Design the cover that closes the space inside a pool robot's track, between its two wheel covers. It also stops the track from creeping outward. Datum: the front wheel's axis, where it meets the hull's side wall; x runs toward the rear wheel's axis, at 338.3.

- Wheel covers: radius 63.5 in front, 33.5 behind, from 45.5 to 48 mm out from the wall.
- Track: its outer edge is 45 out. Its inside, when slack, follows circles of radius 66 and 36 and their tangents; the wheels stretch it 0.8 further out. It has a lip 3.2 high inward and teeth 7.2 high.
- Hull: four round seats, 6 high, 8.75 bore at the wall, at (128, ±24) and (218, ±17). Two slots, 3.45 × 9, pass through the 3.5 mm wall at x = 110.95 to 114.4 and 233.6 to 237.05, y = 0.
- The track pushes outward with up to 55 N in a turn.
- Full sun, pool water; 60,000 a year, fitted by hand on either side.

Sun and a visible face point to ASA. One moulding can carry the posts and hooks, so it needs no screws.

The plate is 2.5 mm thick. Its edge lies 1 mm inside the slack track's inner line and 1.8 mm inside the stretched one, where it still overlaps the track's lip by 1.4 mm, and it clears each wheel cover by 1 mm. It is symmetrical about the line between the axes, so it fits either side. Ribs 5 mm deep stiffen both long edges.

Four hollow posts reach 45.5 mm to the wall and stand in its seats, which fix the plate's place and depth. Two hooks pass through the slots and face away from each other, with 0.7 mm of bite. The track pushes at the plate's long edge, about 50 mm from the hooks' line, and the plate tips on the far posts, about 20 mm beyond that line: 55 × 70 / 20 = 190 N on the hooks. With the push near one wheel, one hook takes nearly all of it. The brief's 9 mm slots leave room for a stem of 8 × 1.77 mm at its catch. It is pulled 1.05 mm off its middle, which gives 61 MPa, too much against some 45 MPa for ASA. So the hooks are 15 mm wide, 14 at the catch, and their barbs 13: 190 / (14 × 1.77) + 6 × 190 × 1.05 / (14 × 1.77²) = 35 MPa. The hull's designer is asked to make both slots 15 mm wide instead of 9, about the same middles; the plate doesn't go into the 9 mm ones.

A plain arm almost 50 mm long would hold weakly. A gusset stiffens its first 30 mm, and the remaining 19 mm bends at about 0.6 % strain. The hooks' faces are square, so they hold firmly but must be released from inside the hull.

CAD program (CadQuery, mm):

```python
"""Side plate. The same on both sides; its back lies on z = 0, and the hull's wall, the brief's datum, on z = -45.5."""

import math
import cadquery as cq

RIB_DRAFT = 0.6  # degrees; ribs, bosses, teeth and bores
SIDES = (-1, 1)  # of the plate's middle line; also the ways the two hooks face along x
FRONT_Z = 71
WHEELBASE = 337
REAR_Z = 41
BELT_THICK = 3
TREAD_HIGH = 2
FRONT_R, REAR_R = FRONT_Z - TREAD_HIGH - BELT_THICK, REAR_Z - TREAD_HIGH - BELT_THICK  # inside the belt
TRACK_SPAN = math.hypot(WHEELBASE, FRONT_Z - REAR_Z)
TRACK_ANGLE = -math.degrees(math.atan2(FRONT_Z - REAR_Z, WHEELBASE))
COVER_X = 207.5
COVER_THICK = 2.5
COVER_RIM = 2.5
PLATE_HOOKS, PLATE_POSTS, HOOK_WIDE, BARB = (112, 236), [(128, 24), (218, 17)], 15, 0.7  # along and across the track's middle line; the hull's slots are to be as wide as the hooks
PLATE_POST_D = 9.5
HOOK_GUSSET = (9, 30)
PLATE_RIB = [(37, 53), (290, 24)]
TUB_X = 162


def tan(degrees):
    return math.tan(math.radians(degrees))


def belt_outline(more):
    """What lies between the two wheels' axes inside the belt, grown by more; the front axis is the origin."""
    lean = math.radians(90 + TRACK_ANGLE)
    front, rear = [(FRONT_R + more - x * math.cos(lean)) / math.sin(lean) for x in (0, TRACK_SPAN)]
    return [(0, -front), (TRACK_SPAN, -rear), (TRACK_SPAN, rear), (0, front)]


HOOK_CATCH_X = 158.35  # just inside the tub's wall

reach, catch = COVER_X - TUB_X, HOOK_CATCH_X - COVER_X

plate = (
    cq.Workplane("XY")
    .polyline(belt_outline(-1)).close()
    .workplane(offset=0.8)
    .polyline(belt_outline(-1)).close()
    .workplane(offset=COVER_THICK - 0.8)
    .polyline(belt_outline(-6)).close()
    .loft(ruled=True)
)
for x, radius in ((0, FRONT_R), (TRACK_SPAN, REAR_R)):
    plate = plate.cut(cq.Workplane("XY", origin=(x, 0, -1)).circle(radius - COVER_RIM + 1).extrude(5))
plate = plate.intersect(
    cq.Workplane("XY")
    .box(TRACK_SPAN - 7 - 24, 2 * FRONT_R, COVER_THICK, centered=(False, True, False))
    .translate((24, 0, 0))
)  # the horns between cover and track end blunt

narrowing = reach * tan(RIB_DRAFT)
post = (
    cq.Workplane("XZ")
    .polyline([
        (5.8 / 2 - narrowing, 0),
        (PLATE_POST_D / 2, 0),
        (PLATE_POST_D / 2 - narrowing, -reach),
        (5.8 / 2, -reach),
    ])
    .close()
    .revolve(360, (0, 0), (0, 1))
)
for x, y in PLATE_POSTS:
    for side in SIDES:
        plate = plate.union(post.translate((x, side * y, 0)))

for side in SIDES:
    (x0, y0), (x1, y1) = PLATE_RIB
    rib = (
        cq.Workplane("XY")
        .polyline([
            (x0, side * y0 - 0.8),
            (x1, side * y1 - 0.8),
            (x1, side * y1 + 0.8),
            (x0, side * y0 + 0.8),
        ])
        .close()
        .extrude(-5, taper=RIB_DRAFT)
    )
    plate = plate.union(rib)

stem = 1.4 + catch * tan(RIB_DRAFT)
foot, high = HOOK_GUSSET
for x, way in zip(PLATE_HOOKS, SIDES):
    hook = cq.Workplane("XY", origin=(x, 0, 0)).rect(2 * 1.4, HOOK_WIDE).extrude(catch - 4, taper=RIB_DRAFT)
    barb = (
        cq.Workplane("XZ")
        .polyline([
            (x, catch),
            (x + way * (stem + BARB + 0.2), catch),
            (x + way * (stem + BARB + 0.2), catch - 1),
            (x + way * 0.5, catch - 4),
            (x, catch - 4),
        ])
        .close()
        .extrude(HOOK_WIDE / 2 - 1, both=True)
    )
    gusset = (
        cq.Workplane("XY", origin=(x, 0, 0))
        .rect(2 * foot, 2 * 0.8)
        .extrude(-high, taper=RIB_DRAFT)
        .intersect(
            cq.Workplane("XZ")
            .polyline([(x, 0), (x - way * foot, 0), (x - way * 0.8, -high), (x, -high)])
            .close()
            .extrude(1, both=True)
        )
    )
    plate = plate.union(hook).union(barb).union(gusset)

result = plate
```
